The controller of a prosthetic knee sits in a flat plastic case inside the shin, where rain and sweat get in. The circuit board runs out through the case's mouth to carry its sockets, and the rest of the mouth has to be shut.

- Mouth: 40 × 6 mm inside, 42 × 8 mm outside. Inside corners have a 0.5 mm radius along one long wall and 5 mm along the other.
- Board: 1 mm thick and 39.4 mm wide, lying against the wall with the small corners. Its back is bedded there in sealant.
- The board's socket tongue begins 1.5 mm above the mouth. It is 39.6 mm wide and set off sideways, 7.9 mm past one edge of the board; nothing may cover the sockets.
- No screws, and no force that bends the board.
- A technician must be able to pull it out and refit it.
- 400 a year.

Something soft has to seal against a plastic case and a circuit board at once, and be pulled out unharmed. Moulded silicone does both, and the shape needs only a simple mould.

A plug goes 3 mm into the mouth. It is 0.15 mm oversize at the case's walls, enough to seal without bulging them. On the board's side it is cut off flat, 2 mm in from the case's outer face, and lies on the board. The plug is thus 5.15 mm thick in a 5 mm gap and presses the board lightly and evenly against its wall.

The plug does not close the 0.3 mm gap beside each edge of the board, and water would run in there. So the sealant behind the board also fills both gaps, flush with the board's face. It must cure before the plug goes in, or it will glue the plug fast.

Above the plug a rim 1.5 mm high follows the case's outside on the three sides away from the board. There it covers the 1 mm walls, stops the plug at its depth and gives fingers an edge to pull. It ends level with the start of the socket tongue, so the sockets stay clear.

The part in CadQuery (millimetres):

```python
"""Board stopper. Lies on the board's face under the sockets; the board's back is bedded on the case's wall in silicone.
The silicone also fills the gaps beside the board's edges, flush with its face, and cures before the stopper goes in."""

import math

import cadquery as cq

CASE_W = 42
CASE_T = 8
CASE_WALL = 1
CASE_CORNER = 6  # on the side opposite the board; its arcs end level with the board's face
STOPPER_DEEP, STOPPER_RIM, STOPPER_SQUEEZE = 3, 1.5, 0.15
BOARD_T = 1


def stopper_outline(inset=0.0):
    """Seen from above; y runs from the board's face to the opposite side of the case."""
    x = CASE_W / 2 - inset
    y = CASE_T - inset
    face = CASE_WALL + BOARD_T
    radius = CASE_CORNER - inset
    mid = radius * (1 - math.sqrt(0.5))
    return (
        cq.Workplane("XY")
        .moveTo(-x, face)
        .lineTo(x, face)
        .threePointArc((x - mid, y - mid), (x - radius, y))
        .lineTo(-x + radius, y)
        .threePointArc((-x + mid, y - mid), (-x, face))
        .close()
    )


def stopper():
    """Silicone, squeezed into a case's mouth."""
    rim = stopper_outline().extrude(STOPPER_RIM)
    plug = stopper_outline(CASE_WALL - STOPPER_SQUEEZE).extrude(-STOPPER_DEEP)
    return rim.union(plug)


result = stopper()
```
